An eight-channel pipetting head draws liquid by moving air with eight pistons. Design the piston.

Datum: top face of the cylinder block, Z up, drive at zero.

- Drive: moves from 11 mm below zero to 36 mm above. The upper 36 mm must sweep at least 220 µl; error at 20 µl under 5%.
- The drive's screw advances 0.005 mm per motor step.
- Holding: a comb plate, 1.5 mm thick with its top at Z 18, has open slots 2.2 mm wide. Above it is a pocket 3.2 mm across and 2.8 mm deep, in which a rubber ring squeezed to 0.8 mm presses the piston down.
- Seal: an O-ring of 1.5 mm cord in a 5.5 mm bore, Z -7 to -5.5. The piston is pushed in from above and must never leave it.
- Below the seal the bore is 3.3 mm; its floor is at Z -57.5.
- Seal drag: assume 5 N, to be tested.
- Moist air, 15 to 35 °C. 800 a year, eight per machine.

Diameter decides both volume and fineness. At 3 mm the area is 7.07 mm²: 36 mm sweeps 254 µl, and one motor step moves 0.035 µl. A 4 mm piston would move 0.063 µl a step.

It is turned from stainless 316, which does not rust in moist air, and its sealing face is ground. Grinding gives the O-ring a smooth surface and holds the size; 0.01 mm on the diameter changes the volume by 0.7%.

The length of 65 mm fits between two limits. Fully up, the end is still 2 mm below the seal's seat. Fully down, it stops 1.5 mm above the floor.

The O-ring's opening is about 5.5 - 2 x 1.5 = 2.5 mm before the piston enters. The end therefore tapers to 2.2 mm over 1 mm, so it spreads the ring instead of cutting it.

At the top, a neck 2 mm across and 1.6 mm long slips sideways into the comb, under a 2 mm head. Drag of 5 N on its 3.1 mm² gives 1.6 MPa.

The part in CadQuery (millimetres):

```python
"""Piston, head up. Z 0 is its lower end, which stands at the brief's Z -45 with the drive at zero."""

import cadquery as cq

PISTON_D, PISTON_L, PISTON_HEAD, PISTON_NECK, NECK_L = 3, 65, 2, 2, 1.6

r, neck = PISTON_D / 2, PISTON_L - PISTON_HEAD
result = (
    cq.Workplane("XZ")
    .polyline([
        (0, 0),
        (r - 0.4, 0), (r, 1),  # with a lead-in for the seal
        (r, neck - NECK_L),
        (PISTON_NECK / 2, neck - NECK_L),
        (PISTON_NECK / 2, neck),
        (r, neck),
        (r, PISTON_L),
        (0, PISTON_L),
    ])
    .close()
    .revolve(360, (0, 0, 0), (0, 1, 0))
)
```
